Film 160 mm wide is wrapped round this upright tube, while paste goes down a pipe inside it. About 19 mm of each film edge must stand out behind, for sealing bars and pull wheels.

The datum is the axis of the 20 mm fill pipe, at throat height. Depths are below the throat.
- Folding trough: its foot is a half round of 15 mm radius, with its front 22 mm ahead of the axis. It leans back 13 degrees and must run on flush.
- Carrier plate: 5 mm thick, arriving from behind in the middle plane. Behind the tube it ends 35 mm down, above the sealing bars. Only a strip along its front edge, from 22 to 14 mm behind the axis, runs on down to 84 mm.
- Sealing bars: 27 mm behind the axis, from 40 to 205 mm down.
- Pull wheels: 25 mm behind the axis, centred 240 mm down. The film needs guiding as far as these.

The film is pulled with up to 78 N. The tube hangs from the carrier alone. Paste may splash it, and it is cleaned daily. Make 300 a year.

The film's width sets the girth. An oval of 44 x 30 mm measures π x 30 + 2 x 14 = 122 mm round, which leaves (160 - 122) / 2 = 19 mm for each edge. The 30 mm width also matches the trough's foot. The back stands 22 mm behind the axis, so the wheels clear it by 3 mm.

It is laser cut from 1.5 mm 304, rolled, welded along the back and polished, as film slides on it and paste splashes it. Inside it measures 41 x 27 mm, which leaves 3.5 mm on each side of the fill pipe.

The tube is 254 mm long at the front and ends 14 mm below the wheels' centre, so the film is guided until they grip it. Its top slopes 13 degrees to meet the leaning trough squarely. The seam stays open at the top as a slot 5.2 mm wide, down to 84 mm. The carrier's edge goes in there and can be welded over some 70 mm, since nothing else holds the tube.

CAD program (CadQuery, mm):

```python
"""Former tube. Rolled to an oval; its top is cut square to the leaning trough, and its seam opens there for the edge of the carrier plate (KEEL and SPINE below).

The origin is on the fill pipe's axis at the tube's lower end, 254 mm below the throat; +X is the front and +Z is up.
TUBE_END, THROAT_Z and SPINE_Z are heights in the machine.
"""

import cadquery as cq

TUBE_L = 44
TUBE_W = 30
TUBE_END = 430
TUBE_T = 1.5
THROAT_Z = 684
FORMER_LEAN = 13
KEEL_T = 5
SPINE_Z = (600, 658)
SPINE_PLAY = 0.2

tube = (
    cq.Workplane("XY")
    .slot2D(TUBE_L, TUBE_W)
    .slot2D(TUBE_L - 2 * TUBE_T, TUBE_W - 2 * TUBE_T)
    .extrude(THROAT_Z - TUBE_END + 1)
)

above_trough = (
    cq.Workplane("XY", origin=(TUBE_L / 2, 0, THROAT_Z - TUBE_END))
    .transformed(rotate=(0, -FORMER_LEAN, 0))
    .rect(3 * TUBE_L, 2 * TUBE_W)
    .extrude(TUBE_L)
)

seam = cq.Workplane("XY", origin=(-TUBE_L, 0, SPINE_Z[0] - TUBE_END)).box(
    TUBE_L, KEEL_T + SPINE_PLAY, THROAT_Z - SPINE_Z[0], centered=(False, True, False)
)

result = tube.cut(above_trough).cut(seam)
```
